Design the left side wall of a gait trainer's floor housing. x runs out from the machine's middle, y rearward from the patient, z up.

- Frame face at x 512, with M5 threads at z 19, y -300, 100, 400, 950, 1300 and 1540.
- Outer face at x 539, from a seam at y -570 to a rear end that leans forward 14° from y 1620 and closes the housing in to x 268.
- A top cover's ribs stand on its upper edge: z 547 behind y 680, falling forward at 13.4°. Two M5 screws hold the cover to the rear wall at x 330 and 470, z 532, in press-in nuts (6.4 mm holes).
- Hand access, 330 x 300 mm, at y 1015, z 260. Its door slides 340 mm rearward on two 8 mm bushes (z 85, y 875 and 1155) and two studs (z 435, y 976 and 1054). The door's safety switch sits inside the wall on two M5 press-in studs (5 mm holes, z 463, y 976 and 1054).
- A 10 mm pin passes at y 1315, z 477, ±5 mm along y.
- Cables pass at y -495, z 64; a 15 mm high floor plate passes below from y -560 to -402.
- Hands touch it daily. 60 a year.

At 60 a year a single laser-cut and bent sheet suits this wall: 1.5 mm DC01, powder coated white.

The bottom edge turns in at z 31 and then down, so a lip lies flat on the frame and takes the six M5 screws out of sight. The top edge turns in by 18 mm as a rim, which gives the cover's ribs something to stand on and stiffens the long sheet. The rear wall is bent from the same piece, so that corner has no seam.

The door's lower slot is 8.4 mm high for 8 mm bushes and guides it. The upper one only keeps it on. The pin's opening is 22 x 12 mm, long enough for the 5 mm each way. The cable opening is 110 x 40 mm. Cut edges are broken by 0.2 mm on the flat blank.

The part in build123d (millimetres):

```python
"""Left skirt."""

import cmath
import math
from build123d import *

SKIN = 1.5
SKIN_R = 5
RELIEF = 1
SKIRT_X, WELL_X = 539, 266  # outer face of the side skirts, face of the well's walls
SKIRT_LOW, LIP_LOW = 31, 6  # lower edges of the skirt and of its set-back lip
SEAM_Y = -570  # seam between nose and sides
TAIL_Y, TAIL_LEAN = 1620, 14  # foot of the rear wall and its lean
HUMP_Z, KNEE_Y, SLOPE = 602, 600, 13.4  # the top: level behind the knee, falling to the nose
BAND_HUMP = 83
BAND_SLOPE = 102
LAP, RIM_W, PUNCH_ROOM = 28, 18, 25  # the skirts rise behind the band and end in a rim, which stops short of the tail
SEAM = 0.4  # gap at seams and mitres
EDGE_BREAK = 0.2  # the large sheets that a hand meets are brushed as flat blanks, which breaks their cut edges by so much
SIDE_SCREWS = (-300, 100, 400, 950, 1300, 1540)  # along the lips and the well's walls
TAIL_SCREWS_X = (330, 470)
BAND_SCREW_UP = 13
DOOR_Y = 1015
DOOR_Z = 260
DOOR_TRAVEL, DOOR_GUIDES, DOOR_STUDS = 340, ((-140, -175), (140, -175)), ((-39, 175), (39, 175))  # it slides rearward on two bushes in the lower slot; the upper slot only keeps it on
DOOR_BUSH_D = 8
UPPER_SLOT_W = 10
SWITCH_W = 25
SWITCH_GAP = 3
HATCH_W, HATCH_H = 330, 300
TIE_SKIN = 2
CORD_ROOM = 62
TUBE_Z = 19
FRAME_X = 512
FRAME_REAR = 1600
TIE_T = 12
PAD_H = 3
CABLE_PORT_W, CABLE_PORT_H, CABLE_PORT_Z = 110, 40, 64
INNER_X = WELL_X + SKIN
TIE_Z = PAD_H + TIE_T
REAR_POST_Y = 1315
STAND_SHIFT = 5
PIN_Z = 477
PIN_D = 10
SKEW = 21
COLUMNS = {  # inner face x, front edge y, width and depth, at the foot and at the head
    -1: ((741, 561, 246, 455), (467, 100, 160, 226)),
    1: ((734, -642, 146, 264), (482, -247, 124, 226)),
}
TIES = {-1: (596, 280, SKEW), 1: (-622, 222, 0)}  # front edge at the column, depth, skew
CLEAR = {3: 3.4, 4: 4.5, 5: 5.5, 6: 6.6, 8: 9, 10: 11, 12: 13.5}  # ISO 273 medium
CLINCH_HOLE = 6.4
X, Y, Z = Vector(1, 0, 0), Vector(0, 1, 0), Vector(0, 0, 1)


def tan(degrees):
    return math.tan(math.radians(degrees))


def turn(degrees):
    return cmath.rect(1, math.radians(degrees))


def xy(point):
    return point.real, point.imag


def at(origin, z=Z, x=None):
    return Location(Plane(origin=origin, x_dir=x, z_dir=z))


def ring(pcd, start=45):
    return [xy(pcd / 2 * turn(start + 90 * k)) for k in range(4)]


def meet(*planes):
    """The point that three planes share."""
    a, b, c = (p.z_dir for p in planes)
    u, v, w = (p.z_dir.dot(p.origin) for p in planes)
    return (b.cross(c) * u + c.cross(a) * v + a.cross(b) * w) / a.dot(b.cross(c))


def flat(normal, point):
    return Plane(origin=point, z_dir=normal)


def px(x):
    return flat(X, (x, 0, 0))


def py(y):
    return flat(Y, (0, y, 0))


def pz(z):
    return flat(Z, (0, 0, z))


def corners(plane, *edges):
    """The corners of a wall that lies in a plane and is bounded by other planes in turn."""
    return [meet(plane, a, b) for a, b in zip(edges, edges[1:] + edges[:1])]


def lobes(*circles):
    """A sketch drawn taut round circles (x, y, radius), given anticlockwise."""
    spots = [(complex(x, y), r) for x, y, r in circles]
    normals = [(q - p) / abs(q - p) * cmath.rect(1, -math.acos((r - s) / abs(q - p))) for (p, r), (q, s) in zip(spots, spots[1:] + spots[:1])]
    edges = []
    for k, (p, r) in enumerate(spots):
        before, after, (q, s) = normals[k - 1], normals[k], spots[(k + 1) % len(spots)]
        if r:
            middle = before * cmath.rect(1, cmath.phase(after / before) % math.tau / 2)
            edges.append(Edge.make_three_point_arc(*[xy(p + r * n) for n in (before, middle, after)]))
        edges.append(Edge.make_line(xy(p + r * after), xy(q + s * after)))
    return Face(Wire(edges))


def pierced(d, t, places):
    """The rooms of holes square through a sheet, at places on one of its faces."""
    return [place * Solid.make_cylinder(d / 2, 2 * t + 1, Plane.XY.offset(-t - 0.5)) for place in places]


def window(w, h, r, t, place, brushed=False):
    """The room of a round-cornered opening square through a sheet, at a place on its outer face. Brushed, both mouths are chamfered."""
    outline = lambda more: lobes(*[(a * (w / 2 - r), b * (h / 2 - r), r + more) for a, b in ((1, 1), (-1, 1), (-1, -1), (1, -1))])
    if not brushed:
        return place * Pos(0, 0, -t - 0.5) * Solid.extrude(outline(0), (0, 0, 2 * t + 1))
    land, mouth = (Pos(0, 0, -EDGE_BREAK) * Solid.extrude(outline(more), (0, 0, high)) for more, high in ((0, 2 * EDGE_BREAK - t), (2 * EDGE_BREAK, 3 * EDGE_BREAK)))
    mouth = mouth.chamfer(2 * EDGE_BREAK, None, rims(mouth, [0]))
    return place * land.fuse(mouth, mouth.mirror(Plane.XY.offset(-t / 2)))


def folded(walls, bends, t, outward, r=None, gap=SEAM, only=None, rounds=None, relief=0, brushed=False):
    """Sheet metal: walls by the corners of their outer faces, and the pairs that a bend joins; other common edges are mitred seams.
    outward is the side that the first wall faces. Each wall is sketched short of its bends and extruded inward, each bend is revolved.
    Brushed, the cut edges of the walls and of the bends' reliefs are chamfered."""
    r, walls = r or t, {name: [Vector(p) for p in points] for name, points in walls.items()}
    sides = lambda name: list(zip(walls[name], walls[name][1:] + walls[name][:1]))
    normal = lambda name: sum((a.cross(b) for a, b in sides(name)), Vector()).normalized()

    def common(one, other):
        for i, (a, b) in enumerate(sides(one)):
            way = (b - a).normalized()
            for j, (c, d) in enumerate(sides(other)):
                low, high = sorted(((c - a).dot(way), (d - a).dot(way)))
                if max((p - a).cross(way).length for p in (c, d)) < 1e-3 and min(high, (b - a).length) - max(low, 0) > 1:
                    return i, j, way, (d - c).dot(way) > 0

    done = list(walls)[:1]
    if normal(done[0]).dot(outward) < 0:
        walls[done[0]].reverse()
    for name in done:
        for other in walls:
            if other not in done and (edge := common(name, other)):
                if edge[3]:
                    walls[other].reverse()
                done.append(other)
    short, folds = {name: [0.0] * len(walls[name]) for name in walls}, []
    for k, one in enumerate(done):
        for other in done[k + 1:]:
            if edge := common(one, other):
                i, j, way, _ = edge
                angle = math.atan2(normal(one).cross(normal(other)).dot(way), normal(one).dot(normal(other)))
                bent = (one, other) in bends or (other, one) in bends
                short[one][i] = short[other][j] = (r * bent + t * (angle > 0)) * abs(math.tan(angle / 2)) + gap / 2 * (not bent)
                folds += [(one, other, i, j, way, angle)] * bent
    inset, solids = {}, {}
    for name in only or walls:
        n = normal(name)
        lines = [flat(n.cross(b - a), a).offset(s) for (a, b), s in zip(sides(name), short[name])]
        inset[name] = corners(flat(n, walls[name][0]), lines[-1], *lines[:-1])
        face = Face(Wire.make_polygon(inset[name]))
        free = [p for k, p in enumerate(inset[name]) if not short[name][k] and not short[name][k - 1]]
        if name in (rounds or {}):
            face = face.fillet_2d(rounds[name], [v for v in face.vertices() if any((Vector(v) - p).length < 1e-3 for p in free)])
        wall = Solid.extrude(face, -n * t)
        roots = [lines[side] for one, other, i, j, *_ in folds for owner, side in ((one, i), (other, j)) if owner == name]
        joined = [line for line, s in zip(lines, short[name]) if s]  # a mitre is shut on the inside
        inside, *_, outside = wall.faces().sort_by(Axis((0, 0, 0), n))
        cut = [e for skin, shut in ((inside, joined), (outside, roots)) for e in skin.edges() if all(abs(line.to_local_coords(e @ 0.5).Z) > 1e-3 for line in shut)]
        solids[name] = wall.chamfer(EDGE_BREAK, None, cut) if brushed and cut else wall
    bevel = Face(Wire.make_polygon(ring(2 * EDGE_BREAK, 0)))
    for one, other, i, j, way, angle in folds:
        if one in inset and other in inset:
            n, start = normal(one), inset[one][i]
            ends = [sorted((inset[name][(e + k) % len(inset[name])] - start).dot(way) for k in (0, 1)) for name, e in ((one, i), (other, j))]
            cornered = [any(short[name][(e + k) % len(short[name])] for name, e, k in ((one, i, k), (other, j, -k))) for k in (-1, 1)]
            a, b = (start + way * s for s in (max(ends[0][0], ends[1][0]) + relief * cornered[0], min(ends[0][1], ends[1][1]) - relief * cornered[1]))
            axis = Axis(a - n * (r + t), way) if angle > 0 else Axis(a + n * r, -way)
            strip = Face(Wire.make_polygon([a, b, b - n * t, a - n * t]))
            tips = [v for v in strip.vertices() for p, relieved in zip((a, b), cornered) if brushed and relief and relieved and abs((Vector(v) - p).dot(way)) < 1e-3]
            solids[one, other] = Solid.revolve(strip.chamfer_2d(EDGE_BREAK, EDGE_BREAK, tips) if tips else strip, abs(math.degrees(angle)), axis)
            for name, e in ((one, i), (other, j)):
                for corner in (inset[name][e], inset[name][(e + 1) % len(inset[name])]):
                    past = max((corner - b).dot(way), 0) + min((corner - a).dot(way), 0)
                    if brushed and abs(past) > 2 * RELIEF:  # the wall runs on past its bend
                        solids[name] -= [at(corner - normal(name) * deep, way, normal(name)) * Solid.extrude(bevel, (0, 0, -past)) for deep in (0, t)]
    first, *others = solids.values()
    return first.fuse(*others, tol=1e-4)


def rims(piece, sides=(0, -1)):
    """The edges of a flat piece's outline and windows, on its underside (0) and its top (-1)."""
    return [edge for side in sides for edge in piece.faces().sort_by(Axis.Z)[side].edges() if not edge.is_closed]


SLOPE_PLANE = flat((0, -tan(SLOPE), 1), (0, KNEE_Y, HUMP_Z))
TAIL = flat((0, 1, tan(TAIL_LEAN)), (0, TAIL_Y, SKIRT_LOW))


def below(drop):
    """The plane that lies so far under the sloping top."""
    return flat(SLOPE_PLANE.z_dir, SLOPE_PLANE.origin - Z * drop)


def tail_screws():
    return [at(meet(TAIL, px(x), pz(HUMP_Z - BAND_HUMP + BAND_SCREW_UP)), TAIL.z_dir) for x in TAIL_SCREWS_X]


def tie_faces(s):
    """Front and rear face of a floor tie's cover."""
    y, deep, skew = TIES[s]
    across, start = Vector(tan(skew), 1, 0), Vector(s * COLUMNS[s][0][0], y, 0)
    return flat(-across, start), flat(across, start + Y * deep)


def tie_edges(s):
    """Front and rear edge of the plate under that cover."""
    front, rear = tie_faces(s)
    return front.offset(-TIE_SKIN if s < 0 else -CORD_ROOM), rear.offset(-TIE_SKIN)


def port(s, face):
    """Where the cables pass a face on their way along a floor tie."""
    front, rear = tie_faces(s)
    middle = front.offset(-TIES[s][1] * (0.27 if s < 0 else 0.57))
    return at(meet(face, middle, pz(CABLE_PORT_Z)), face.z_dir, Y)


SWITCH_Z = DOOR_Z + DOOR_STUDS[0][1] + SWITCH_W + SWITCH_GAP
s = 1

side, lip, under = px(SKIRT_X), px(FRAME_X + SKIN), pz(SKIRT_LOW)
slope, hump, seam, rim = below(BAND_SLOPE - LAP), pz(HUMP_Z - BAND_HUMP + LAP), py(SEAM_Y + SEAM / 2), px(SKIRT_X - RIM_W)
ridge, end = py(meet(slope, hump, side).Y), py(FRAME_REAR - PUNCH_ROOM)
walls = {"side": corners(side, seam, under, TAIL, hump, slope),
         "sill": corners(under, seam, side, end, lip), "lip": corners(lip, seam, under, end, pz(LIP_LOW)),
         "slope rim": corners(slope, seam, side, py(ridge.origin.Y - 2), rim), "hump rim": corners(hump, py(ridge.origin.Y + 2), side, TAIL.offset(-RIM_W - PUNCH_ROOM), rim),
         "tail": corners(TAIL, side, hump, px(INNER_X + SEAM), pz(LIP_LOW))}
ends = [meet(edge, px(s * FRAME_X), Plane.XY).Y for edge in tie_edges(s)]
on_side = lambda y, z: at((SKIRT_X, y, z), X, Y)
with BuildPart() as part:
    add(folded(walls, [("side", "sill"), ("sill", "lip"), ("side", "slope rim"), ("side", "hump rim"), ("side", "tail")], SKIN, X, SKIN_R, brushed=True))
    add(pierced(CLEAR[5], SKIN, [at((FRAME_X + SKIN, y, TUBE_Z), X) for y in SIDE_SCREWS]) + pierced(CLINCH_HOLE, SKIN, tail_screws()), mode=Mode.SUBTRACT)
    add(window(PIN_D + 2 + 2 * STAND_SHIFT, PIN_D + 2, 5, SKIN, on_side(REAR_POST_Y, PIN_Z), brushed=True), mode=Mode.SUBTRACT)
    add(pierced(5, SKIN, [on_side(DOOR_Y + y, SWITCH_Z) for y, _ in DOOR_STUDS]), mode=Mode.SUBTRACT)
    add(window(HATCH_W, HATCH_H, 20, SKIN, on_side(DOOR_Y, DOOR_Z), brushed=True), mode=Mode.SUBTRACT)
    for ((first, z), (last, _)), ends_by, wide in ((DOOR_GUIDES, DOOR_BUSH_D, DOOR_BUSH_D + 0.4), (DOOR_STUDS, UPPER_SLOT_W, UPPER_SLOT_W)):
        add(window(last - first + DOOR_TRAVEL + ends_by, wide, 1, SKIN, on_side(DOOR_Y + (first + last + DOOR_TRAVEL) / 2, DOOR_Z + z), brushed=True), mode=Mode.SUBTRACT)
    add(window(CABLE_PORT_W, CABLE_PORT_H, 15, SKIN, on_side(port(s, px(s * SKIRT_X)).position.Y, CABLE_PORT_Z), brushed=True), mode=Mode.SUBTRACT)
    add(window(ends[1] - ends[0] + 6, 2 * (TIE_Z + 1), 2, SKIN, at((FRAME_X + SKIN, sum(ends) / 2, 0), X, Y), brushed=True), mode=Mode.SUBTRACT)

result = part.part
```
